The rotating shell of a drone motor carries the magnets, drives the propeller and should help to cool the windings. 960 a year.

Datum: the top face of the shaft's flange, z = 0, up positive, mm.

1. The flange is 46 across, with a 12 mm spigot. The propeller's hub, a bar 38 wide and 136 long with round ends, lies flat on top of this part; four M6 screws on a 25 x 25 square pass through both into the flange.
2. The magnet ring, 136.94 outside, sits from z = −46 to −14.
3. The windings reach up to z = −8 between radii 45 and 60.
4. Four M6 screws below, on a 48 x 48 square with 10 mm heads, must be reached with the motor assembled.
5. A fixed cover lies at z = −53; its 143 mm opening must pass over this part.
6. Up to 2,700 rpm and 32 N m.
7. Rain, dust and spray.

Magnets and propeller must run true to one spigot, so the body is turned from 6061-T6 and the cooling features are milled and drilled afterwards.

Outside it is 140 mm, 1.5 mm clear of the cover's opening on each side. The bore of 137 mm leaves a 1.5 mm wall round the magnet ring, which is bonded in against a 1 mm step at z = −14. The lower edge stops at z = −49, 4 mm above the cover.

A 3 mm web is clamped between flange and propeller hub, so friction carries the torque. Under it stand twelve vanes, 2.5 mm thick and 6 mm high, 2 mm above the windings. Between them twelve 14 mm vents go through the web. The propeller's hub covers about five sixths of each of the four under its ends, so the air leaves mainly by the other eight. How much air the vanes move has to be measured with the hub fitted.

Four 11 mm holes over the lower screws let their 10 mm heads and the key pass, so the motor comes off as a unit.

The model, in FreeCAD:

```python
"""Motor bell. Heights are taken from the axis of the drone's arm: the top face of the shaft's flange, the brief's z = 0, is at z = 101 here."""

import math
import FreeCAD as App
import Part
from FreeCAD import Vector

CLEAR = {3: 3.4, 4: 4.5, 5: 5.5, 6: 6.6, 8: 9}  # clearance holes, ISO 273 medium
MOTOR_SCREWS = [(x, y) for x in (-24, 24) for y in (-24, 24)]
SPIGOT_D = 12
STATOR_Z = 56
STATOR_H = 30
BELL_D, BELL_BORE, BELL_Z, BELL_TOP, BELL_WEB = 140, 137, 52, 104, 3
VANE_COUNT, VANE_T, VANE_H, VANE_R, VENT_D, VENT_R, KEY_WAY_D = 12, 2.5, 6, (41, 64), 14, 55, 11  # the bell is a fan: it draws air up through the stator
HUB_SCREWS = [(x, y) for x in (-12.5, 12.5) for y in (-12.5, 12.5)]
ORIGIN, AXIS_Z = Vector(0, 0, 0), Vector(0, 0, 1)


def polar(r, angle):
    return r * math.cos(math.radians(angle)), r * math.sin(math.radians(angle))


def spin(corners):
    """A body of revolution about z, from corners (radius, z)."""
    points = [Vector(r, 0, z) for r, z in corners]
    return Part.Face(Part.makePolygon(points + points[:1])).revolve(ORIGIN, AXIS_Z, 360)


def posts(d, places, z0, z1):
    return [Part.makeCylinder(d / 2, abs(z1 - z0), Vector(x, y, min(z0, z1))) for x, y in places]


VANE_Z = (BELL_TOP - BELL_WEB - VANE_H, BELL_TOP - BELL_WEB)
VENTS = [polar(VENT_R, 360 / VANE_COUNT * (k + 0.5)) for k in range(VANE_COUNT)]


def bell_profile():
    r, bore, ledge = BELL_D / 2, BELL_BORE / 2, STATOR_Z + STATOR_H + 1
    outside = [(r, BELL_Z), (r, BELL_TOP - 6), (r - 6, BELL_TOP), (SPIGOT_D / 2, BELL_TOP)]
    inside = [(SPIGOT_D / 2, VANE_Z[1]), (VANE_R[0], VANE_Z[1]), (VANE_R[0], VANE_Z[0]), (bore - 1, VANE_Z[0]), (bore - 1, ledge), (bore, ledge), (bore, BELL_Z + 0.5), (bore + 0.5, BELL_Z)]
    return outside, inside


def between_spokes(count, width, radii, corner, z, height):
    """The gaps that spokes leave in a ring, with their outer corners rounded."""
    base = Vector(0, 0, z)
    ring = Part.makeCylinder(radii[1], height, base).cut(Part.makeCylinder(radii[0], height, base))
    spoke = Part.makeBox(radii[1], width, height, Vector(radii[0] / 2, -width / 2, z))
    spokes = [spoke.rotated(ORIGIN, AXIS_Z, 360 / count * k) for k in range(count)]
    gaps = []
    for gap in ring.cut(spokes).Solids:
        corners = [e for e in gap.Edges
                   if e.BoundBox.ZLength > height / 2
                   and math.hypot(e.CenterOfMass.x, e.CenterOfMass.y) > radii[1] - 0.01]
        gaps.append(gap.makeFillet(corner, corners))
    return gaps


outside, inside = bell_profile()
# turned by half a pitch, so that the seam falls in a gap and not on a vane
bell = spin(outside + inside).rotated(ORIGIN, AXIS_Z, 180 / VANE_COUNT)
bell = bell.cut(between_spokes(VANE_COUNT, VANE_T, (VANE_R[0] - 1, VANE_R[1]), 5.5, VANE_Z[0], VANE_H))
holes = posts(VENT_D, VENTS, VANE_Z[1], BELL_TOP)
holes += posts(KEY_WAY_D, MOTOR_SCREWS, VANE_Z[1], BELL_TOP)  # the motor's screws are reached through these
holes += posts(CLEAR[6], HUB_SCREWS, BELL_Z, BELL_TOP)

result = bell.cut(holes).removeSplitter()
Part.show(result)
```
